- A decorative arch on the outside of a glass wall, part of the greenhouse pattern on a plant case.
- Datum: the wall's vertical centre line and its top edge.
- Two upright wires, 1.2 mm thick, stand 38.5 mm either side of the centre line. Metal posts edge the wall from 113 to 116.5 mm either side.
- Uprights and arches lie on the plane of the posts' faces, 0.65 mm in front of the glass.
- One shape must fill all three bays, whose centres are 77 mm apart: between the two uprights, and between an upright and a post.
- Each upright takes an arch on both sides.
- A handle hangs down to 12 mm below the top edge at the centre, and must stay clear.
- It carries no load but wiping and handling.
- Indoor air, sun; 120,000 a year.

One arch fits every bay if its feet stand beside the uprights instead of on them. I bend it from 1.2 mm C260 brass wire, the uprights' own thickness, on a CNC wire former.

The centreline is a true half circle of 37.3 mm radius. Each foot then lies 1.2 mm from the upright's middle, so the two wires touch side by side and solder can bridge them. In an outer bay the far foot falls at 77 + 37.3 = 114.3 mm, on the post's face.

Each foot ends in 2 mm of straight wire, parallel to the upright. The arch is 75.8 mm wide and 39.9 mm high over the wire.

The middle of the wire at the crown, which is the program's origin, sits 16 mm below the wall's top edge in every bay. The wire's upper side is then 16 - 0.6 = 15.4 mm below that edge, and clears the handle by 15.4 - 12 = 3.4 mm.

CAD program (FreeCAD, mm):

```python
"""Long arch."""

import FreeCAD as App
import Part
from FreeCAD import Vector

WIRE = 1.2
LONG_BAY = 77
LONG_LEG = 2


def arch_path(bay, leg):
    """A half circle between two uprights, with its crown at the origin."""
    r = bay / 2 - WIRE
    left = Part.LineSegment(Vector(-r, -r - leg, 0), Vector(-r, -r, 0))
    arch = Part.Arc(Vector(-r, -r, 0), Vector(0, 0, 0), Vector(r, -r, 0))
    right = Part.LineSegment(Vector(r, -r, 0), Vector(r, -r - leg, 0))
    return Part.Wire([left.toShape(), arch.toShape(), right.toShape()])


path = arch_path(LONG_BAY, LONG_LEG)
d = WIRE

profile = Part.Wire(Part.makeCircle(d / 2, path.Vertexes[0].Point, Vector(0, 1, 0)))
result = path.makePipeShell([profile], True, False)
Part.show(result)
```
